Our steel centrifuge bowl, its chamber at 4 °C in a 25 °C room, needs insulation that also centres it in the guard ring. Radii are from the rotor axis, angles anticlockwise from the right, depths from the rim's underside, in mm.

- Bowl: outside radius 227, floor's underside 181 deep, corner radius 36.
- Floor hole: radius 119. A rubber boot grips the floor's edge and needs it bare out to radius 124.
- Coil soldered to the bowl: 8 mm pipe at radius 231, nearly four turns, 14 to 141 deep.
- A 6 mm riser beside the coil and the coil's outlet leave through ring slots at −3° and 8.2°, 16 wide, 23 deep.
- Temperature probe: 6 across, through the floor at radius 160, 150°.
- Guard ring: rolled from 6 mm plate, inner radius 256. The insulated bowl is lowered into it.
- Below the floor, 35 mm is free.

Room air must not reach cold metal and condense. 2,500 a year.

The insulation must fit closely round a bowl with pipes wound round it. A pre-cut sleeve would leave air gaps beside the pipes, where water would condense. So rigid polyurethane is foamed in place round bowl and coil, in a mould that shapes the outside.

The side wall fills the space to the guard ring and is about 29 mm thick. At the top it is only 0.2 mm smaller in radius than the ring, which centres the bowl. It tapers to 3 mm smaller at the bottom, and the lower corner has a 30 mm radius. That lets it leave the mould and enter the ring easily.

Under the floor, 18 mm is enough: 0.025 W/mK × 0.11 m² × 21 K / 0.018 m is about 3 W of heat.

The hole in the foam has a 124 mm radius, so the boot can grip the bare edge of the steel. Two tongues fill the ring's pipe slots, which would otherwise let room air in to the pipes. A 6.2 mm hole passes the probe.

The part in FreeCAD (millimetres):

```python
"""Bowl jacket. Foamed in place round bowl and coil, so that no room air reaches them.

z runs up from the bench; the underside of the bowl's rim is at z = 285.
"""

import FreeCAD as App
import Part
from FreeCAD import Vector
from math import asin, atan2, cos, degrees, radians, sin, tan


def polar(r, angle):
    return r * cos(radians(angle)), r * sin(radians(angle))


DECK_Z = 290
DECK_T = 4
BOWL_R, BOWL_T, BOWL_Z, BOWL_CORNER, BOWL_LIP, BOWL_HOLE = 226, 1, 105, 35, 7, 119  # the motor lifts out through the hole
BOWL_TOP = DECK_Z - DECK_T
GUARD_R, GUARD_T = 256, 6
PIPE_SLOT = (16, 262)
JACKET_HOLE, JACKET_Z = BOWL_HOLE + 5, 86
PROBE_AT = polar(160, 150)
PROBE_HOLE = 6.2
COIL_D = 8
COIL_PITCH = 32
COIL_Z = 144
COIL_FROM = 12
COIL_SWEEP = 1428
COIL_LEAD = 20
COIL_TAIL = 37
COIL_BEND = 24
COIL_R = BOWL_R + BOWL_T + COIL_D / 2
LINE_D = 6
LINE_BEND = 14
SOCKET_Z = 205
SOCKET_DEPTH = 10
HELIX = Part.makeHelix(COIL_PITCH, COIL_PITCH * COIL_SWEEP / 360, COIL_R)
HELIX.Placement = App.Placement(Vector(0, 0, COIL_Z), App.Rotation(Vector(0, 0, 1), COIL_FROM))
COIL_PATH = HELIX.Edges[0]
COIL_START, COIL_END = (v.Point for v in COIL_PATH.Vertexes)
COIL_IN, COIL_OUT = (Vector(*polar(1, COIL_FROM + sweep + 90)) for sweep in (0, COIL_SWEEP))
KNEE, RISER = COIL_END + COIL_OUT * COIL_TAIL, COIL_START - COIL_IN * 62
SUCTION = (358, KNEE.y)
DRIER_AT = (432, -22)
SEATED = SOCKET_Z - SOCKET_DEPTH
SUCTION_LINE = [COIL_END, KNEE, Vector(*SUCTION, KNEE.z), Vector(*SUCTION, SEATED)]
LIQUID_LINE = [
    COIL_START - COIL_IN * (COIL_LEAD - SOCKET_DEPTH),
    RISER,
    Vector(RISER.x, RISER.y, KNEE.z),
    Vector(*DRIER_AT, KNEE.z),
    Vector(*DRIER_AT, SEATED),
]
PIPE_ANGLES = (degrees(atan2(RISER.y, RISER.x)), degrees(asin(KNEE.y / (GUARD_R + GUARD_T / 2))))


def rounded(points, radii):
    """A wire through points, with a radius (0 for a sharp corner) for each point between the ends."""
    edges, last = [], points[0]
    for before, at, after, radius in zip(points, points[1:], points[2:], radii):
        if not radius:
            edges.append(Part.makeLine(last, at))
            last = at
            continue
        back, on = (before - at).normalize(), (after - at).normalize()
        half = back.getAngle(on) / 2
        reach = radius / tan(half)
        start, end = at + back * reach, at + on * reach
        middle = at + (back + on).normalize() * (radius / sin(half) - radius)
        edges += [Part.makeLine(last, start), Part.Arc(start, middle, end).toShape()]
        last = end
    edges.append(Part.makeLine(last, points[-1]))
    return Part.Wire(edges)


def turned(points):
    """A solid of revolution about z through points (radius, z) or (radius, z, corner radius), the first one sharp."""
    corners = [Vector(p[0], 0, p[1]) for p in [*points, points[0]]]
    radii = [p[2] if len(p) > 2 else 0 for p in points[1:]]
    return Part.Face(rounded(corners, radii)).revolve(Vector(0, 0, 0), Vector(0, 0, 1), 360)


def swept(path, d):
    """A rod along path."""
    first = path.Edges[0]
    start, way = first.valueAt(first.FirstParameter), first.tangentAt(first.FirstParameter)
    return path.makePipeShell([Part.Wire([Part.makeCircle(d / 2, start, way)])], True, False)


def bent(points, radius):
    return rounded(points, [radius] * (len(points) - 2))


def guard_cut(angle, width, z0, z1):
    """A notch as it comes out of the rolls: its sides point to the axis."""
    half = degrees(width / 2 / (GUARD_R + GUARD_T / 2))
    sector = Part.makeCylinder(GUARD_R + GUARD_T, z1 - z0, Vector(0, 0, z0), Vector(0, 0, 1), 2 * half)
    return sector.rotated(Vector(0, 0, 0), Vector(0, 0, 1), angle - half)


def bowl_line(out, start, end):
    """The bowl's section from radius start to radius end, moved outward by out."""
    return [
        (start, BOWL_Z - out),
        (BOWL_R + out, BOWL_Z - out, BOWL_CORNER + out),
        (BOWL_R + out, BOWL_TOP - out, BOWL_LIP - out),
        (end, BOWL_TOP - out),
    ]


def jacket_body():
    """The foam fills the room from the bowl to the guard ring, which centres it; two tongues fill the pipes' slots."""
    top = BOWL_TOP - BOWL_T
    core = Part.makeCylinder(GUARD_R - 5, top)
    tongues = [guard_cut(a, *PIPE_SLOT, top).cut(core) for a in PIPE_ANGLES]
    body = turned([
        (JACKET_HOLE + 0.5, JACKET_Z),
        *bowl_line(BOWL_T, JACKET_HOLE, GUARD_R - 0.2),
        (GUARD_R - 3, JACKET_Z, 30),
    ])
    return body.multiFuse(tongues).removeSplitter()


def coil_path():
    lead = Part.makeLine(COIL_START - COIL_IN * COIL_LEAD, COIL_START)
    return Part.Wire([lead, COIL_PATH, *bent(SUCTION_LINE, COIL_BEND).Edges])


jacket = jacket_body()
jacket = jacket.cut(swept(coil_path(), COIL_D + 0.4))
jacket = jacket.cut(swept(bent(LIQUID_LINE, LINE_BEND), LINE_D + 0.4))
jacket = jacket.cut(Part.makeCylinder(PROBE_HOLE / 2, 30, Vector(*PROBE_AT, JACKET_Z - 1)))

result = jacket
Part.show(result)
```
